A patient getting up from the trainer's seat pushes down on a handle beside the cushion. This is the right-hand one, 300 a year.

Datum is the centre of a 10 mm cable hole in the outer face of the seat frame's steel flange. The handle starts there. A bought rubber grip, 25 mm bore and 102 mm long, lies level and points forward. Its axis is 72 mm outboard and 131 mm above the datum, and it runs from 68 to 170 mm forward. A pulse-sensing plate sits on top of the grip. Its 1.5 mm lead enters 118 mm forward of the datum, through a rubber sleeve of 5 mm outside diameter, and must reach the cable hole out of sight.

The cushion's side stands about 10 mm inboard of the datum, and fingers need room beside it. Allow half of a 181 kg patient, 890 N, pressing down at the middle of the grip.

The lead has to travel hidden from grip to seat frame, and that asks for a tube. One continuous bent tube also avoids a joint where the hand pushes.

The size is 25.4 × 2 mm in S235, which fits the grip. At the weld, 890 N acts 72 mm outboard and 119 mm forward: 64 N·m of bending and 106 N·m of twist. With a section modulus of 798 mm³ that makes 80 MPa and 66 MPa, together about 140 MPa, against a yield of 235.

The tube leaves the flange straight outward, rises with a slight forward lean and turns level for the grip. Both bends have a 40 mm radius, so one bending die makes them and the lead pulls round easily. The root sits over the cable hole. A single 5 mm hole in the top wall lets the lead in under the plate. The front end stays open for a plug. It is welded to the seat frame, then powder coated.

CAD program (build123d, mm):

```python
"""Right side handle. The centre of the cable hole lies at (128, 228, 403); x points backward, y outboard and z up."""

import math
from build123d import *

SIDES = LEFT, RIGHT = -1, 1
TUBE_WALL = 2
UNDER_Y = 228
SIDE_HANDLE = [(128, UNDER_Y, 403), (128, 300, 403), (108, 300, 534), (-42, 300, 534)]
SIDE_HANDLE_D = 25.4
SIDE_HANDLE_BEND = 40
LEAD_X = 10
LEAD_WAY = 5


def facing(origin, way, across=None):
    return Plane(origin, x_dir=across, z_dir=way).location


def rounded(points, radii, closed=False):
    """Lines through the points, joined by arcs."""
    points, ends, edges = [Vector(p) for p in points], [], []
    for k, p in enumerate(points):
        a, b = (points[k - 1] - p).normalized(), (points[(k + 1) % len(points)] - p).normalized()
        if not radii[k] or not closed and k in (0, len(points) - 1):
            ends.append((p, p, None))
            continue
        half = math.radians(a.get_angle(b)) / 2
        reach, middle = radii[k] / math.tan(half), p + (a + b).normalized() * radii[k] * (1 / math.sin(half) - 1)
        ends.append((p + a * reach, p + b * reach, middle))
    for k, (start, end, middle) in enumerate(ends):
        if middle is not None:
            edges.append(Edge.make_three_point_arc(start, middle, end))
        if closed or k < len(ends) - 1:
            edges.append(Edge.make_line(end, ends[(k + 1) % len(ends)][0]))
    return edges


def shifted(points, by, closed=False):
    """The corners of a line moved to its left, with the radii that go with them."""
    flat, out = [Vector(p[:2]) for p in points], []
    for k, p in enumerate(flat):
        a, b = (p - flat[k - 1]).normalized(), (flat[(k + 1) % len(flat)] - p).normalized()
        if not closed:
            a, b = (b if k == 0 else a), (a if k == len(flat) - 1 else b)
        q = p + Vector(-a.Y - b.Y, a.X + b.X) * (by / (1 + a.dot(b)))
        radius = points[k][2] if len(points[k]) > 2 else 0
        out.append((q.X, q.Y, max(radius - math.copysign(1, a.cross(b).Z) * by, 0) if radius else 0))
    return out


def outline(points, inset=0):
    """A face with these corners, set in all round."""
    area = sum(a[0] * b[1] - b[0] * a[1] for a, b in zip(points, [*points[1:], points[0]]))
    points = shifted(points if area > 0 else points[::-1], inset, closed=True)
    return Face(Wire(rounded([p[:2] for p in points], [p[2] for p in points], closed=True)))


def revolved(points):
    with BuildPart() as part:
        revolve(Plane.XZ * outline(points), Axis.Z)
    return part.part


def drill(at, way, d, depth, point=False):
    """The room that a drill takes, from at along way."""
    tip = [(0, depth + 0.3 * d)] if point else [(0, depth)]
    return facing(at, way) * revolved([(0, 0), (d / 2, 0), (d / 2, depth), *tip])


def ring_section(d, wall):
    return Face(Wire.make_circle(d / 2), [Wire.make_circle(d / 2 - wall)])


def bent(points, radius, section, across=None):
    """Stock of that section, bent along the points."""
    path = Wire(rounded(points, [radius] * len(points)))
    with BuildPart() as part:
        sweep(facing(points[0], Vector(points[1]) - Vector(points[0]), across) * section, path)
    return part.part


def side_handle_path(side):
    return [(x, side * y, z) for x, y, z in SIDE_HANDLE]


def lead_hole(side):
    """Under the grip plate: place and way."""
    _, y, z = side_handle_path(side)[-1]
    return (LEAD_X, y, z + SIDE_HANDLE_D / 2), (0, 0, -1)


def make_left_side_handle():
    with BuildPart() as part:
        add(bent(side_handle_path(LEFT), SIDE_HANDLE_BEND, ring_section(SIDE_HANDLE_D, TUBE_WALL)))
        add(drill(*lead_hole(LEFT), LEAD_WAY, 6), mode=Mode.SUBTRACT)
    return part.part


part = make_left_side_handle()
plane = Plane.XZ

with BuildPart() as other:
    add(part)
    mirror(about=plane, mode=Mode.REPLACE)

result = other.part
```
